Design the middle housing of a 1 kW servo motor. It holds the stator, takes its heat away and joins the two end housings. All z run back from the motor's mounting face; angles run anticlockwise from the horizontal on the right, seen from the rear.

The frame fills z = 18 to 76.5. The stator stack is 122.1 mm across and must sit at z = 27.5 to 70.5. Its rim has slots 4.2 wide and 2.8 deep at 0, 90 and 270°. It must not turn under 23.3 N m, even at 100 °C, and resin is poured round it afterwards. The end housings enter by 4.5 mm with spigots of 120.00 mm in front and 122.02 mm behind, each with an O-ring. Each is held by four M5 screws at radius 67, at 30, 120, 210 and 300°, reaching in 13.6 mm in front and 10.4 mm behind. Their 5 mm dowels are at 240° in front and 330° behind.

Stay inside a 130 mm square and clear of 13 mm screw heads on a 145 mm circle at 45°. Yearly need: 20,000.

Heat and a constant outline both point to an extrusion, in 6063-T6, sawn to length and bored.

The bore is 122 mm, so the frame is heated to take the stack, and shrinks onto it with 0.1 mm of interference. That grip is lost after about 68 K of warming, since aluminium grows more than steel. Three 4 mm holes at z = 66 therefore take pins that reach into the rim slots; each carries 130 N at peak torque. A 1 mm shoulder at z = 27.5 places the stack, with an undercut so that it seats squarely. The front bore is 120 mm. I expect the shrunk stack to open the two seats by 0.04 and 0.06 mm, which gives both spigots their 0.04 mm of play.

The corners are hollowed to 43 mm from the axis with an 11 mm radius, which clears the screw heads by 0.6 mm. The top grooves get shallower towards the middle, where the bore comes closest, so at least 2 mm of wall remains. The screw ports come with the extrusion, and threads are cut 16 mm deep from each end.

The part in CadQuery (millimetres):

```python
"""Frame."""

from math import cos, radians, sin, tan
import cadquery as cq

BODY, SCOOP, SCOOP_R, EDGE_R = 129.4, 43, 11, 1.5  # the corner hollows clear the heads of the M8 mounting screws, ISO 4762
FRAME_Z = 18
BRACKET_Z = 76.5
PORT_R, PORT_D = 67, 4.2
BOLT_ANGLES = (30, 120, 210, 300)
FREE_ANGLES, FRONT_DOWEL, REAR_DOWEL = (60, 150, 240, 330), 240, 330
BOLT_THREAD = 16
DOWEL_D = 5
DOWEL_L = 10
DOWEL_DRILL = 4.85
DOWEL_DEPTH = DOWEL_L / 2 + 1
GROOVE_EDGE, GROOVE_W, GROOVE_PITCH = 30, 4.2, 6.2
TOP_GROOVE_DEPTHS = (4.5, 4, 2.8, 1.7)
SIDE_GROOVE_W, SIDE_GROOVE_DEPTH = (9.7, 6.7), 3
LEAD_IN = 0.5
FRONT_BORE = 120
STATOR_D = 122
PIN_ANGLES = (0, 90, 270)
PIN_D = 4
PIN_L = 6
PIN_Z = 66
STACK_Z = 27.5
UNDERCUT_W = 1.5
UNDERCUT_DEPTH = 0.3


def polar(r, angle):
    return (r * cos(radians(angle)), r * sin(radians(angle)))


def ring_of(r, angles):
    return [polar(r, angle) for angle in angles]


def lean(height, angle):
    return height * tan(radians(angle))


def round_piece(*points):
    """The round piece whose half section runs through points (r, z)."""
    return cq.Workplane("XZ").polyline(points).close().revolve(360, (0, 0, 0), (0, 1, 0))


def dowel_hole(d):
    """A reamed seat with its lead-in, below the origin."""
    r, floor = DOWEL_DRILL / 2, -DOWEL_DEPTH - 0.6
    return round_piece((0, 0), (d / 2 + 0.4, 0), (d / 2, -0.4), (d / 2, -DOWEL_DEPTH), (r, -DOWEL_DEPTH), (r, floor), (0, floor - lean(r, 20)))


def on_outside(edge):
    c = edge.Center()
    return max(abs(c.x), abs(c.y)) > BODY / 2 - 0.1


def at_groove_mouth(edge):
    c = edge.Center()
    return on_outside(edge) and min(abs(c.x), abs(c.y)) < GROOVE_EDGE + 0.1


def body_block(length):
    """The square with hollowed corners."""
    spacing = 2 * SCOOP + BODY / 2
    return (
        cq.Workplane("XY", origin=(0, 0, FRAME_Z))
        .rect(BODY, BODY)
        .extrude(length)
        .rarray(spacing, spacing, 2, 2)
        .rect(BODY / 2, BODY / 2)
        .cutBlind(length)
        .edges("|Z")
        .filter(lambda e: not on_outside(e))
        .fillet(SCOOP_R)
        .edges("|Z")
        .filter(on_outside)
        .fillet(EDGE_R)
    )


def frame_extrusion(length):
    """The extruded section with its grooves and screw ports; seen from the rear, the grooves on the underside and right repeat those on the top and left, half a turn round"""
    grooves = [
        (GROOVE_EDGE - GROOVE_W / 2 - k * GROOVE_PITCH, BODY / 2, GROOVE_W, 2 * depth)
        for k, depth in enumerate(TOP_GROOVE_DEPTHS)
    ]
    for side, width in zip((1, -1), SIDE_GROOVE_W):
        grooves.append((-BODY / 2, side * (GROOVE_EDGE - width / 2), 2 * SIDE_GROOVE_DEPTH, width))

    body = body_block(length)
    for x, y, width, height in grooves:
        groove = (
            cq.Workplane("XY", origin=(x, y, FRAME_Z))
            .rect(width, height)
            .extrude(length)
            .edges("|Z")
            .fillet(0.6)
        )
        body = body.cut(groove).cut(groove.rotate((0, 0, 0), (0, 0, 1), 180))
    body = body.edges("|Z").filter(at_groove_mouth).fillet(0.4)

    ports = (
        cq.Workplane("XY", origin=(0, 0, FRAME_Z))
        .pushPoints(ring_of(PORT_R, BOLT_ANGLES + FREE_ANGLES))
        .circle(PORT_D / 2)
        .extrude(length)
    )
    return body.cut(ports)


def frame_bore_line():
    """The stator's seat and its shoulder, from the rear face forward."""
    return [(STATOR_D / 2 + LEAD_IN, BRACKET_Z), (STATOR_D / 2, BRACKET_Z - 0.9), (STATOR_D / 2, STACK_Z), (FRONT_BORE / 2, STACK_Z), (FRONT_BORE / 2, FRAME_Z + 0.9), (FRONT_BORE / 2 + LEAD_IN, FRAME_Z)]


frame = frame_extrusion(BRACKET_Z - FRAME_Z)
frame = frame.cut(round_piece((0, BRACKET_Z), *frame_bore_line(), (0, FRAME_Z)))

# An undercut lets the stack seat on the shoulder, and three holes take its pins
frame = frame.cut(
    cq.Workplane("XY", origin=(0, 0, STACK_Z)).circle(STATOR_D / 2 + UNDERCUT_DEPTH).extrude(UNDERCUT_W)
)
for angle in PIN_ANGLES:
    seat = cq.Plane(origin=(*polar(BODY / 2, angle), PIN_Z), xDir=(0, 0, -1), normal=(*polar(1, angle), 0))
    frame = frame.copyWorkplane(cq.Workplane(seat)).cskHole(PIN_D, PIN_D + 0.6, 90, PIN_L)

for z, turn, thread, dowel in (
    (BRACKET_Z, 0, -BOLT_THREAD, REAR_DOWEL),
    (FRAME_Z, 180, BOLT_THREAD, FRONT_DOWEL),
):
    bolts = (
        cq.Workplane("XY", origin=(0, 0, z))
        .pushPoints(ring_of(PORT_R, BOLT_ANGLES))
        .circle(5 / 2)
        .extrude(thread)
    )
    seat = dowel_hole(DOWEL_D).rotate((0, 0, 0), (1, 0, 0), turn).translate((*polar(PORT_R, dowel), z))
    frame = frame.cut(bolts).cut(seat)

result = frame
```
